- Job: close an opening in a robot's elbow casting, through which the foundry's core was held and emptied.
- Datum: centre of the opening, on a flat machined pad that slopes with the casting.
- The opening is round, 34 mm across.
- Four M5 threads stand round it at the corners of a 52 × 48 mm rectangle. The pad reaches 8 mm beyond their centres.
- The room behind is empty: no grease, no pressure, nothing that moves.
- Outside there is coolant splash and swarf, and now and then a knock from a spanner.
- It is taken off rarely, if ever.
- 3,000 a year.

Nothing loads this cover but splash and knocks, so a flat plate is enough. I cut it by laser from 3 mm DC01 sheet: 3,000 a year of so plain an outline needs no press tool. Four plain 5.5 mm holes take the M5 screws, and nothing has to be bent or machined.

The plate is 68 × 64 mm, so it covers the whole pad and leaves no machined edge bare. That puts 8 mm between each hole's centre and the edge. The plate overlaps the 34 mm opening by at least 15 mm all round, which gives a broad flat joint against splash.

The corners have a radius of 8 mm, and tumbling takes the burr off the cut edges before painting. Three millimetres of steel stays flat between screws 52 mm apart and shrugs off a dropped spanner.

The part in FreeCAD (millimetres):

```python
"""Neck cover."""

import FreeCAD as App
import Part
from FreeCAD import Vector


def corners(width, height, x=0, y=0):
    return tuple((x + i * width / 2, y + j * height / 2) for i, j in ((1, 1), (-1, 1), (-1, -1), (1, -1)))


CLEARANCE = {3: 3.4, 4: 4.5, 5: 5.5, 6: 6.6, 8: 9, 10: 11, 12: 13.5, 16: 18}
SHEET = 3
NECK_COVER = (68, 64)
NECK_BOLTS = (5, corners(52, 48))  # size, spots


def block(width, height, corner, thickness):
    plate = Part.makeBox(width, height, thickness, Vector(-width / 2, -height / 2, 0))
    uprights = [e for e in plate.Edges if abs(e.CenterOfMass.z - thickness / 2) < 1e-6]
    return plate.makeFillet(corner, uprights)


def cleared(shape, bolts, thickness):
    """Clearance holes from the joint face up."""
    size, spots = bolts
    holes = [Part.makeCylinder(CLEARANCE[size] / 2, thickness, Vector(x, y, 0)) for x, y in spots]
    return shape.cut(holes)


cover = block(*NECK_COVER, 8, SHEET)
cover = cleared(cover, NECK_BOLTS, SHEET)

result = cover
Part.show(result)
```
